One foot of a six-legged walking toy hangs directly on the right-hand crank. Depths run outward from the neighbouring link's face, heights from the crank pin; sizes in mm.
- Crank pin: tapers from 4.36 to 4.25, throw 5. A stud collar 5.6 across closes its end at depth 5.3.
- Steering link: a pin 13 above, 4.3 across, with a head 7.4 by 2.6 whose underside is at depth 5.3. The child fits it by push and turn; it must not come off within the leg's swing of about 51°. The head lies along the link, which stays 41 to 86° from the leg's line as they move.
- Sole: 54.5 below the crank pin. With the leg upright, the foot should stand on its heel, not its toe.
- The rear leg's toe sweeps past on the inner side, its face 2.1 inside the datum. If the legs bend, they must not lock.
- Load: the toy's 2.4 N; with the foot caught, 31 N at the crank pin and 6 N at the sole.
- 50,000 a year.

Two things pull apart here: the eyes should be long so that the leg doesn't lean, but the foot should stay far from the rear toe. So the leg is a 2.3 mm blade at the outer side of the space, with two hubs, 10 mm across and 2.8 mm long, on its inner face. The eyes become 5.1 mm long, and the blade passes the rear leg with 5.0 mm between them.

Both eyes are keyholes that let a lobed head through only when it is lined up. They taper slightly for the mould.

A caught foot bends the blade at the crank pin with 6 × 54.5 = 327 N mm. The thigh is 11.6 mm wide, and beside the keyhole that gives about 9 MPa, easy for moulded ABS.

The heel is round, 5.1 mm in radius, and the toe is higher while the leg is upright. The heel's inner edge has a 25° bevel that wipes the rear toe aside if the legs are bent together.

The part in CadQuery (millimetres):

```python
"""Right middle leg, built as the left one and mirrored.

The origin is on the crank pin's axis in the middle of the blade, at depth 4.05; +z points inward, against the brief's depths.
"""

import math
import cadquery as cq

DRAFT = 1
RIB_DRAFT = 0.6
LEG_PITCH = 13
LEG_T = 2.3
SHIN_T = 2
EDGE_R = 0.5
LEG_HUB_D = 10
LEG_HUB_L = 2.8
EYE_D = 4.5
LOBE_L = 7.4
LOBE_W = 2.6
KEY_PLAY = 0.4
THIGH_R, THIGH_END, KNEE = 5.8, -14.5, -18.3
SHIN_FRONT = [(-3.9, -13), (-8.6, -30.2), (-6.6, -33.6), (-10.1, -40), (-7.5, -46)]
SHIN_REAR = [(4.8, -13), (6.5, -27), (8.2, -38), (7.4, -43), (4, -47)]
MIDDLE_FOOT = [(4.6, -44), (-2, -42.2), (-9, -42.6), (-15, -45.2), (-18.6, -48.8), (-19, -51.2), (-16.6, -52.2), (-11, -51.3), (-5, -50.8)]
HEEL, HEEL_R = (2.8, -49.4), 5.1
HEEL_BEVEL, HEEL_LAND = 25, 0.95  # the middle heel is bevelled on its inner face and wipes the rear toe aside if the legs bend


def lean(height, angle=DRAFT):
    return height * math.tan(math.radians(angle))


def polar(start, length, angle):
    return (start[0] + length * math.cos(math.radians(angle)), start[1] + length * math.sin(math.radians(angle)))


def blade(toe):
    """Thigh, shin and foot of a leg, without holes."""
    thigh = (
        cq.Workplane("XY", origin=(0, 0, -LEG_T / 2))
        .moveTo(-THIGH_R, LEG_PITCH)
        .lineTo(-THIGH_R, THIGH_END)
        .threePointArc((1, KNEE), (THIGH_R, THIGH_END - 2))
        .lineTo(THIGH_R, LEG_PITCH)
        .threePointArc((0, LEG_PITCH + THIGH_R), (-THIGH_R, LEG_PITCH))
        .close()
        .extrude(LEG_T)
        .edges("|Z")
        .edges("not >Y")
        .fillet(0.9)
        .faces("|Z")
        .edges()
        .fillet(EDGE_R)
    )

    shin = (
        cq.Workplane("XY", origin=(0, 0, -SHIN_T / 2))
        .spline(SHIN_REAR)
        .polyline(SHIN_FRONT[::-1], includeCurrent=True)
        .close()
        .extrude(SHIN_T)
        .edges("|Z")
        .fillet(0.9)
        .faces("|Z")
        .edges()
        .fillet(EDGE_R)
    )

    points = [*toe, *[polar(HEEL, HEEL_R, a) for a in (240, 275, 310, 345, 380)]]
    sole = cq.Edge.makeSpline([cq.Vector(*p) for p in points], periodic=True)
    outline = cq.Sketch().face(
        [sole.trim(sole.paramAt(a), sole.paramAt(b)) for a, b in ((0, 0.45), (0.45, 0.8), (0.8, 1))]
    )
    foot = (
        cq.Workplane("XY", origin=(0, 0, -LEG_T / 2))
        .placeSketch(outline)
        .extrude(LEG_T)
        .faces("|Z")
        .edges()
        .fillet(EDGE_R)
    )

    return thigh.union(shin).union(foot)


def keyhole(eye, z0, height):
    """A drafted cutter for an eye with two lobes, narrowing upwards from z0."""
    r, h, end = eye / 2, (LOBE_W + KEY_PLAY) / 2, (LOBE_L + KEY_PLAY) / 2
    x, c = math.sqrt(r**2 - h**2), end - h
    return (
        cq.Workplane("XY", origin=(0, 0, z0))
        .moveTo(x, -h)
        .lineTo(c, -h)
        .threePointArc((end, 0), (c, h))
        .lineTo(x, h)
        .threePointArc((0, r), (-x, h))
        .lineTo(-c, h)
        .threePointArc((-end, 0), (-c, -h))
        .lineTo(-x, -h)
        .threePointArc((0, -r), (x, -h))
        .close()
        .extrude(height, taper=RIB_DRAFT)
    )


def make_left_middle_leg():
    x, y, r = *HEEL, HEEL_R + 0.15
    land = LEG_T / 2 - HEEL_LAND
    corner = (x + r - 0.15, y - r)
    rim = (
        cq.Sketch()
        .polygon([(-40, y - r), corner, (x + r + 2.5, 30), (-40, 30), (-40, y - r)])
        .vertices(cq.selectors.NearestToPointSelector((*corner, 0)))
        .fillet(r)
    )
    bevel = (
        cq.Workplane("XY", origin=(0, 0, -land))
        .placeSketch(rim)
        .extrude(land + LEG_T / 2 + 0.2, taper=90 - HEEL_BEVEL)
        .mirror("XY")
    )
    bevelled = cq.Workplane("XY", origin=(0, 0, land)).placeSketch(rim).extrude(LEG_T - land).union(bevel)

    hubs = (
        cq.Workplane("XY", origin=(0, 0, LEG_T / 2))
        .pushPoints([(0, 0), (0, LEG_PITCH)])
        .circle(LEG_HUB_D / 2)
        .extrude(LEG_HUB_L, taper=DRAFT)
        .mirror("XY")
    )

    depth = LEG_T + LEG_HUB_L
    eye = keyhole(EYE_D + lean(depth, RIB_DRAFT), -LEG_T / 2 - LEG_HUB_L, depth)
    return (
        blade(MIDDLE_FOOT)
        .intersect(bevelled)
        .union(hubs)
        .cut(eye)
        .cut(eye.rotate((0, 0, 0), (0, 0, 1), 90).translate((0, LEG_PITCH, 0)))
    )


result = make_left_middle_leg().mirror("XY")
```
